- 360 a year, for the frame of a heavy-lift drone.
- The part spans between two side members, whose faces stand at y ±280 from its middle, and ties two decks 74 mm apart.
- Both decks have M3 holes at y 0 and ±195. The bottom deck is 3 mm thick and has slots 20.3 mm long at y ±162, as wide as the part plus 0.3 mm; the flange of the battery's tray lies flat under them.
- A rubber cable bush sits in it near each end: y 201 to 274, 58 mm high on mid-height, corners of 6 mm radius.
- A battery drops past it; the case starts 14 mm from the part's centre plane.
- The lower screws also hold one side of the battery's tray. At 5 g, half of the 13 kg pack pulls down with 320 N.
- Outdoor use, and every gram is flown.

Three lower screws share 320 N, about 107 N each, so the threads set the thickness rather than the load. In 6 mm 6061-T6 plate an M3 edge thread keeps 1.5 mm on each side, and the web's face stays 11 mm from the battery. The outline is laser-cut, the edges are tapped 13 mm deep in a jig, and the piece is anodised.

The cable openings take the ends. They leave 8 mm above and below, and a 5.8 mm strip that closes the opening at the side member. Between them I cut six bays of 65 mm, each with 5 mm struts crossed in an X. The screws at 0 and ±195 fall on uprights, where the threads have metal below them.

Two tabs of 20 mm drop into the deck's slots and hold the web in place while it is screwed. The length of 559.6 mm leaves 0.2 mm at each end.

CAD program (CadQuery, mm):

```python
"""Cross web, drawn flat: x is the brief's y, y points up from mid-height, and z runs through the thickness from the centre plane."""

import cadquery as cq

WEB_H = 74
RAIL_Y = 285
RAIL_T = 10
WEB_T = 6
WEB_PLAY, CHORD, UPRIGHT, STRUT, TRUSS_R = 0.2, 7, 10, 5, 2.5
CROSS_STATIONS = [65 * k for k in range(-3, 4)]
CROSS_SCREWS = CROSS_STATIONS[::3]
LANE, LANE_R = (201, 274, 58), 6  # cable lane through the cross webs: from, to, height
TAB = (20, 2.8)
CROSS_TABS = (162,)
SIDES = (1, -1)
QUARTERS = [(1, 1), (-1, 1), (-1, -1), (1, -1)]


def four(x, y):
    return [(sx * x, sy * y) for sx, sy in QUARTERS]


def inset(triangle, by):
    sides = [(triangle[k - 1] - triangle[k - 2]).Length for k in range(3)]
    centre = sum((p * s for p, s in zip(triangle, sides)), cq.Vector()) / sum(sides)
    radius = abs((triangle[1] - triangle[0]).cross(triangle[2] - triangle[0]).z) / sum(sides)
    return [(centre + (p - centre) * (1 - by / radius)).toTuple()[:2] for p in triangle]


def truss(stations):
    """Openings between the uprights: four triangles round a cross."""
    triangles = cq.Workplane("XY")
    for a, b in zip(stations, stations[1:]):
        middle = cq.Vector((a + b) / 2, 0)
        box = [middle + cq.Vector(*p) for p in four((abs(b - a) - UPRIGHT + STRUT) / 2, WEB_H / 2 - CHORD + STRUT / 2)]
        for k in range(4):
            triangles = triangles.polyline(inset([box[k - 1], box[k], middle], STRUT / 2)).close()
    return triangles.extrude(WEB_T / 2, both=True).edges("|Z").fillet(TRUSS_R)


TAP_DEPTH = {3: 13, 4: 14, 5: 15}

length = 2 * (RAIL_Y - WEB_PLAY) - RAIL_T
thread = 3

tabs = (
    cq.Workplane("XY")
    .pushPoints([(s * x, -WEB_H / 2 - TAB[1] / 2) for x in CROSS_TABS for s in SIDES])
    .box(TAB[0], TAB[1], WEB_T)
    .edges("|Z and <Y")
    .chamfer(1)
)

openings = truss(CROSS_STATIONS)

lanes = (
    cq.Workplane("XY")
    .pushPoints([(s * (LANE[0] + LANE[1]) / 2, 0) for s in SIDES])
    .box(LANE[1] - LANE[0], LANE[2], WEB_T)
    .edges("|Z")
    .fillet(LANE_R)
)

result = cq.Workplane("XY").box(length, WEB_H, WEB_T).union(tabs).cut(openings).cut(lanes)

# Flat-bottomed holes that go in from the top and bottom edges
for s in SIDES:
    taps = (
        cq.Workplane("XZ", origin=(0, s * WEB_H / 2, 0))
        .pushPoints([(x, 0) for x in CROSS_SCREWS])
        .circle(thread / 2)
        .extrude(s * TAP_DEPTH[thread])
    )
    result = result.cut(taps)
```
